Background: a cover for the electronics of a palm-sized indoor quadcopter, which also carries its tilting camera. Sizes are from the craft's centre and the floor, nose toward -x.

- Frame: two pegs, 1.7 diameter, on the y axis at z = 23.1, from bridge faces at y = ±21.3 out to ±22.8. Bridge tops are at z = 25.8. The cover comes off by hand.
- Duct lips: 36.7 diameter at (±23, ±23), top at z = 26.3. Propellers 31 across reach z = 28.6.
- Under it: a plug up to z = 28.9 near the centre.
- Camera housing: 16.8 wide, 14.9 high, on pins of 2.5 diameter along y at z = 41.9, ends at y = ±11.2. Face teeth at 2.5 to 3.3 from the axis have notches every 10°, 0.25 deep, crests at y = ±9.1.
- The camera must hold at 0 to 30° up, stop at both ends, and pass two 0.6 mm wires down.
- Repeated crashes at 3 m/s.

Both the camera and the frame hold by parts that spring, so I choose PP, injection moulded with walls of about 0.75 mm.

Two ears, 1.6 mm thick, take the pins in 2.7 mm eyes. The eyes need no slide: one groove comes down the outer face and holds the pin from below, another comes up the inner face and holds it from above. A ramp inside each ear's top leads the pin in. Ridges standing 0.7 mm from the ears click into the camera's teeth, and two ribs on the floor of the well stop it at 0 and 30°. A 4.6 mm hole there passes the wires.

Four scallops keep the cover clear of the propellers. Flat wings reach out between the ducts and end in skirts that hook over the pegs. Each skirt's hole is 1.9 mm wide but 2.4 mm high, so the skirt can cock as it is pulled off. These holes take the mould's two slides.

CAD program (FreeCAD, mm):

```python
"""Canopy."""

import math
import FreeCAD as App
import Part
from FreeCAD import Vector

DRAFT = 0.6
LEAN = math.tan(math.radians(DRAFT))
WALL = 0.75
ROTOR = 23
LIP_Z = 25.8
LIP_R = 18.35
SIDE_BRIDGE_Y = 21.3
PEG_Z = 23.1
ROTORS = {"front left": (-ROTOR, -ROTOR, 45, -1, 35), "front right": (-ROTOR, ROTOR, 315, 1, 23), "rear right": (ROTOR, ROTOR, 225, -1, 68), "rear left": (ROTOR, -ROTOR, 135, 1, 2)}
RIM_Z, NOSE_X, TAIL_X, SCALLOP_R, SCALLOP_DRAFT = 26.35, -24, 23.5, 17.3, 1.5
CROWN_FRONT = [(NOSE_X, 28), (-20, 30.7), (-15.4, 32.5)]
CROWN_MIDDLE = [(-15.4, 32.5), (0, 34.4), (14, 34.95)]
CROWN_REAR = [(14, 34.95), (20, 32.1), (TAIL_X, 27.7)]
FLANK_Z = (25.6, 30.5, 35.4)
FLANKS = [(-25, 10.4, 5.9, 0.9), (-16.5, 13.9, 9.2, 3.9), (-8, 16.2, 12.2, 7.4), (0, 16.9, 13.3, 8.8), (8, 16.4, 12.9, 8.6), (16.5, 14.1, 10.9, 6.7), (25, 10.8, 7.8, 3.9)]
DISH, DISH_SLOPE, EDGE_LAND = 0.5, 30, 0.3
CROWN_EDGES = [[(-24.6, 5.7, 27.5), (-22, 5.65, 29.5), (-19.9, 5.85, 30.75), (-17.6, 6.4, 31.8), (-14.1, 7.95, 32.7)],
               [(-14.1, 7.95, 32.7), (-7.2, 9.4, 33.7), (0, 9.8, 34.4), (7, 9.25, 34.8), (14, 7.85, 34.95)],
               [(14, 7.85, 34.95), (16.9, 6.6, 34), (19.5, 5.9, 32.5), (21.8, 5.65, 30.3), (23.9, 5.7, 27)]]
WING_FROM, WING_Y, WING_GAP, WING_BLEND = 14.6, 22.15, 0.15, 1.5
SKIRT_Z, SKIRT_PLAY, SKIRT_HOLE_D, SKIRT_HOLE_H = 20.8, 0.1, 1.9, 2.4
SKIRT_BEVEL, SKIRT_BEVEL_H = 0.4, 1.1
WELL_FROM, WELL_TO, WELL_Y, WELL_Z = -6.2, 7, 8.8, 32.2
WINDOW_FROM, WINDOW_TO, WINDOW_Y = -5.2, 1.6, 5.2
LEAD_HOLE_X, LEAD_HOLE = 4.4, 4.6
EAR_IN, EAR_OUT, EAR_R, EAR_BEVEL, EAR_FLARE, EAR_FLARE_Z = 9.3, 10.9, 3.65, 0.5, 0.5, 35.4
EAR_RAMP, EAR_RAMP_H = 0.5, 1.8
VENT_FROM, VENT_TO, VENT_COUNT, VENT_PITCH, VENT_W, VENT_DEPTH = 14.6, 18.9, 11, 0.92, 0.56, 0.22
STOP_Y, STOP_W = 3.6, 1
PIVOT_Z = 41.9
TILT_MAX = 30
PIN_ROOT_D = 3
EYE_D = 2.7
DETENT_ANGLE = 70
DETENT_FROM = 2.5
DETENT_TO = 3.3
PAWL_H = 0.7
PAWL_W = 0.8
CASE_H = 14.9


def rib(x0, x1, y0, y1, base, tip):
    """A block that has its full size at the height base and is drafted toward the height tip."""
    sections = []
    for z, lean in ((base, 0), (tip, LEAN * abs(tip - base))):
        corners = [Vector(x0 + lean, y0 + lean, z), Vector(x1 - lean, y0 + lean, z), Vector(x1 - lean, y1 - lean, z), Vector(x0 + lean, y1 - lean, z)]
        sections.append(Part.makePolygon(corners + corners[:1]))
    return Part.makeLoft(sections, True, True)


def plate(outline, y0, y1):
    """An (x, z) outline, extruded from y0 to y1."""
    points = [Vector(x, y0, z) for x, z in outline]
    return Part.Face(Part.makePolygon(points + points[:1])).extrude(Vector(0, y1 - y0, 0))


def arched_plate(outline, crest, y0, y1):
    """An (x, z) outline that an arc through crest closes, extruded from y0 to y1."""
    points = [Vector(x, y0, z) for x, z in outline]
    arc = Part.Arc(points[-1], Vector(crest[0], y0, crest[1]), points[0]).toShape()
    return Part.Face(Part.Wire(Part.makePolygon(points).Edges + [arc])).extrude(Vector(0, y1 - y0, 0))


def bar(outline, x0, x1):
    """A (y, z) outline, extruded from x0 to x1."""
    points = [Vector(x0, y, z) for y, z in outline]
    return Part.Face(Part.makePolygon(points + points[:1])).extrude(Vector(x1 - x0, 0, 0))


def at_rotors(shape):
    return [shape.translated(Vector(x, y, 0)) for x, y, *_ in ROTORS.values()]


def both(shape):
    """The shape and its copy on the other side."""
    return [shape, shape.rotated(Vector(0, 0, 0), Vector(0, 0, 1), 180)]


def under_crown(inset, ends=0):
    """All that lies under the canopy's arched top, at the depth inset, and short of its nose and tail by ends."""
    def moved(points):
        arc = Part.Circle(*[Vector(x, 0, z) for x, z in points])
        along = [min(max(x, NOSE_X + ends), TAIL_X - ends) for x, _ in points]
        return [Vector(x, -WING_Y, arc.Center.z + math.sqrt((arc.Radius - inset) ** 2 - (x - arc.Center.x) ** 2)) for x in along]
    front, middle, rear = moved(CROWN_FRONT), moved(CROWN_MIDDLE), moved(CROWN_REAR)
    front[2], rear[0] = middle[0], middle[2]
    edges = [Part.Arc(*arc).toShape() for arc in (front, middle, rear)]
    low = FLANK_Z[0] - 1
    edges += Part.makePolygon([rear[2], Vector(rear[2].x, -WING_Y, low), Vector(front[0].x, -WING_Y, low), front[0]]).Edges
    return Part.Face(Part.Wire(edges)).extrude(Vector(0, 2 * WING_Y, 0))


def canopy_body(inset):
    """The canopy's solid shape, or with an inset the room inside it."""
    sections = []
    for x, *halves in FLANKS:
        right = [Vector(x, max(y - 1.35 * inset, 0.2), z) for y, z in zip(halves, FLANK_Z)]
        left = [Vector(x, -p.y, p.z) for p in right[::-1]]
        sections.append(Part.Wire([
            Part.Arc(*right).toShape(),
            Part.LineSegment(right[2], left[0]).toShape(),
            Part.Arc(*left).toShape(),
            Part.LineSegment(left[2], right[0]).toShape(),
        ]))
    radius = lambda z: SCALLOP_R + inset + math.tan(math.radians(SCALLOP_DRAFT)) * (z - RIM_Z)
    body = Part.makeLoft(sections, True, False, False, 8)
    body = body.common(under_crown(inset + DISH if inset else 0, inset))
    body = body.cut(at_rotors(Part.makeCone(radius(24), radius(37), 13, Vector(0, 0, 24))))
    if not inset:
        body = body.common(Part.makeBox(60, 60, 20, Vector(-30, -30, RIM_Z)))
    return body


def dish():
    """What is sunk into the crown between its raised edges."""
    run = 1 / math.tan(math.radians(DISH_SLOPE))

    def section(x, y, z):
        corners = [Vector(x, side * (y - EDGE_LAND + rise * run), z + rise) for side, rise in ((1, -1.5), (1, 1), (-1, 1), (-1, -1.5))]
        return Part.makePolygon(corners + corners[:1])

    hollows = [Part.makeLoft([section(*point) for point in edge], True, False, False, 8) for edge in CROWN_EDGES]
    return hollows[0].fuse(hollows[1:]).cut(under_crown(DISH))


def eye_grooves():
    """An ear's eye is moulded without a slide: one groove comes down its outer face, the other up its inner face."""
    middle = (EAR_IN + EAR_OUT) / 2
    grooves = []
    for way, length, y0, y1 in ((1, EAR_R + 1, middle, EAR_OUT + 0.1), (-1, PIVOT_Z - WELL_Z + 2, EAR_IN - 1, middle)):
        far, z = EYE_D / 2 + LEAN * length, PIVOT_Z + way * length
        outline = [(EYE_D / 2, PIVOT_Z), (far, z), (-far, z), (-EYE_D / 2, PIVOT_Z)]
        grooves.append(arched_plate(outline, (0, PIVOT_Z - way * EYE_D / 2), y0, y1))
    return grooves


def pawl_blade():
    """The core's blade that comes up an ear's inner face and forms the underside of its pawls."""
    lean = LEAN * (PIVOT_Z - WELL_Z + 2)
    return rib(-DETENT_TO - 0.05 - lean, DETENT_TO + 0.05 + lean, EAR_IN - 1.2, EAR_IN + 0.05 + lean, WELL_Z - 2, PIVOT_Z)


def pawls():
    """Two ridges on an ear's inner face, ahead of the eye and behind it, which click into the camera housing's teeth."""
    tip, half = EAR_IN - PAWL_H, PAWL_W / 2
    flank = tip + half / math.tan(math.radians(DETENT_ANGLE / 2))
    outline = [(tip, PIVOT_Z), (flank, PIVOT_Z - half), (EAR_IN + 0.3, PIVOT_Z - half), (EAR_IN + 0.3, PIVOT_Z + half), (flank, PIVOT_Z + half)]
    return [bar(outline, DETENT_FROM, DETENT_TO), bar(outline, -DETENT_TO, -DETENT_FROM)]


def ear():
    root_z, lean, top = WELL_Z - 0.5, LEAN * (PIVOT_Z - WELL_Z), PIVOT_Z + EAR_R
    outline = [(EAR_R, PIVOT_Z), (EAR_R + lean, root_z), (-EAR_R - lean, root_z), (-EAR_R, PIVOT_Z)]
    lug = arched_plate(outline, (0, top), EAR_IN - 0.2, EAR_OUT + 0.2)
    lug = lug.common(rib(-EAR_R - 1, EAR_R + 1, EAR_IN - lean, EAR_OUT, root_z, top + 1))
    outer = max(lug.Faces, key=lambda f: f.CenterOfMass.y)
    lug = lug.makeChamfer(EAR_BEVEL, sorted(outer.Edges, key=lambda e: e.CenterOfMass.z)[1:])
    # The root flares into the crown
    flare = [(EAR_R, EAR_FLARE_Z), (EAR_R + EAR_FLARE / 2, EAR_FLARE_Z - 0.8), (EAR_R + EAR_FLARE, EAR_FLARE_Z - 1.2), (EAR_R + 1.5 * EAR_FLARE, root_z)]
    lug = lug.fuse(plate([*flare, *((-x, z) for x, z in flare[::-1])], EAR_IN + 0.05, EAR_OUT - EAR_BEVEL))
    # A ramp in the top of the inner face leads the pin in
    ramp = [(EAR_IN, top - EAR_RAMP_H), (EAR_IN + EAR_RAMP, top), (EAR_IN, top)]
    return lug.cut(bar(ramp, -PIN_ROOT_D / 2, PIN_ROOT_D / 2))


def well():
    return rib(WELL_FROM, WELL_TO, -WELL_Y, WELL_Y, FLANK_Z[2], WELL_Z)


def tilt_stop():
    """A rib under the camera housing, from wall to wall of the well, whose two faces meet it at no tilt and at full tilt."""
    below, angle = CASE_H / 2 + 0.04, math.radians(TILT_MAX)
    knee_x, level = -below * math.tan(angle / 2), PIVOT_Z - below
    front, rear, low = WELL_FROM - 0.2, WELL_TO + 0.2, WELL_Z + 0.7
    return [(front, WELL_Z - 0.2), (front, WELL_Z + 0.9), (-4, level + 0.05), (knee_x, level), (knee_x + (level - low) / math.tan(angle), low), (rear, low), (rear, WELL_Z - 0.2)]


def floor_openings():
    """The lead's hole and the two windows in the well's floor."""
    z, height = WELL_Z - WALL - 0.3, WALL + 0.3
    lead = Part.makeBox(LEAD_HOLE, LEAD_HOLE, height, Vector(LEAD_HOLE_X - LEAD_HOLE / 2, -LEAD_HOLE / 2, z))
    upright = [e for e in lead.Edges if e.BoundBox.ZLength > height / 2]
    holes = [lead.makeFillet(1.2, upright)]
    width = WELL_Y - 0.2 - WINDOW_Y
    for y in (WINDOW_Y, -WINDOW_Y - width):
        holes.append(Part.makeBox(WINDOW_TO - WINDOW_FROM, width, height, Vector(WINDOW_FROM, y, z)))
    return holes


def vent_grooves():
    """The sunk panel on the tail, with its ribs."""
    width = (VENT_COUNT - 1) * VENT_PITCH + VENT_W
    panel = Part.makeBox(VENT_TO - VENT_FROM, width, 6, Vector(VENT_FROM, -width / 2, WELL_Z - 2))
    ribs = [Part.makeBox(VENT_TO - VENT_FROM - 2 * VENT_W, VENT_PITCH - VENT_W, 6, Vector(VENT_FROM + VENT_W, -width / 2 + VENT_W + i * VENT_PITCH, WELL_Z - 2))
            for i in range(VENT_COUNT - 1)]
    return panel.cut(ribs).cut(under_crown(DISH + VENT_DEPTH))


def skirt_hole():
    """It is longer than the peg is thick, so that the skirt can cock as it is pulled off."""
    r, low, high = SKIRT_HOLE_D / 2, PEG_Z, PEG_Z + SKIRT_HOLE_H - SKIRT_HOLE_D
    point = lambda x, z: Vector(x, WING_Y, z)
    slot = Part.Wire([
        Part.LineSegment(point(r, low), point(r, high)).toShape(),
        Part.Arc(point(r, high), point(0, high + r), point(-r, high)).toShape(),
        Part.LineSegment(point(-r, high), point(-r, low)).toShape(),
        Part.Arc(point(-r, low), point(0, low - r), point(r, low)).toShape(),
    ])
    return Part.Face(slot).extrude(Vector(0, -(WING_Y - SIDE_BRIDGE_Y - SKIRT_PLAY), 0))


def wing():
    """The flat wing between two ducts, and the skirt that hooks over the frame's peg; a bevel inside its edge leads it on."""
    inner = SIDE_BRIDGE_Y + SKIRT_PLAY
    half = ROTOR - LIP_R - WING_GAP
    flap = Part.makeBox(16, WING_Y - WING_FROM, WALL + 0.05, Vector(-8, WING_FROM, LIP_Z))
    flap = flap.cut([Part.makeCylinder(LIP_R + WING_GAP, 3, Vector(x, ROTOR, LIP_Z - 1)) for x in (-ROTOR, ROTOR)])
    skirt = bar([(inner, LIP_Z), (WING_Y, LIP_Z), (WING_Y, SKIRT_Z), (inner + 0.05, SKIRT_Z)], -half, half)
    skirt = skirt.common(plate([(-half, LIP_Z), (half, LIP_Z), (half - 0.1, SKIRT_Z), (-half + 0.1, SKIRT_Z)], inner, WING_Y))
    bevel = bar([(inner, SKIRT_Z), (inner + SKIRT_BEVEL, SKIRT_Z), (inner, SKIRT_Z + SKIRT_BEVEL_H)], -half, half)
    return flap.fuse(skirt).removeSplitter().cut(bevel).cut(skirt_hole())


def wing_blend():
    """The cove in which a wing runs up into the flank."""
    top, sections = LIP_Z + WALL + 0.05, []
    for x, *halves in FLANKS[2:5]:
        slope = (halves[0] - halves[1]) / (FLANK_Z[1] - FLANK_Z[0])
        foot = halves[0] - slope * (top - FLANK_Z[0])
        high, low, buried = Vector(x, foot - slope * WING_BLEND, top + WING_BLEND), Vector(x, foot + WING_BLEND + 0.4, top - 0.1), Vector(x, foot - 0.6, top - 0.1)
        cove = Part.Arc(high, Vector(x, foot + 0.45, top + 0.35), low).toShape()
        sections.append(Part.Wire([cove, Part.LineSegment(low, buried).toShape(), Part.LineSegment(buried, high).toShape()]))
    blend = Part.makeLoft(sections, True, False, False, 8)
    return blend.cut(at_rotors(Part.makeCylinder(LIP_R + WING_GAP, WELL_Z - LIP_Z, Vector(0, 0, LIP_Z))))


def canopy_room():
    """What the core forms inside the canopy: the room, less the camera's well, the ears' roots and the pad behind the ribbed panel."""
    pad = rib(VENT_FROM - 0.4, VENT_TO + 0.4, -4.85, 4.85, FLANK_Z[2], WELL_Z - 3)
    pad = pad.cut(under_crown(DISH + WALL + VENT_DEPTH, WALL))
    room = canopy_body(WALL)
    room = room.cut(rib(WELL_FROM - WALL, WELL_TO + WALL, -WELL_Y - WALL, WELL_Y + WALL, FLANK_Z[2], WELL_Z - WALL))
    room = room.cut(rib(-EAR_R - WALL, EAR_R + WALL, -EAR_OUT, EAR_OUT, FLANK_Z[2], WELL_Z - WALL))
    return room.cut(pad).removeSplitter()


def make_canopy():
    canopy = canopy_body(0).cut(dish())
    canopy = canopy.fuse(both(wing().fuse(wing_blend()).removeSplitter()))
    canopy = canopy.cut(well())
    canopy = canopy.fuse(both(ear()))
    canopy = canopy.fuse([plate(tilt_stop(), y - STOP_W / 2, y + STOP_W / 2) for y in (-STOP_Y, STOP_Y)])
    canopy = canopy.cut(canopy_room())
    canopy = canopy.cut(floor_openings())
    for groove in (*eye_grooves(), pawl_blade()):
        canopy = canopy.cut(both(groove))
    for pawl in pawls():
        canopy = canopy.fuse(both(pawl))
    return canopy.cut(vent_grooves()).removeSplitter()


result = make_canopy()
Part.show(result)
```
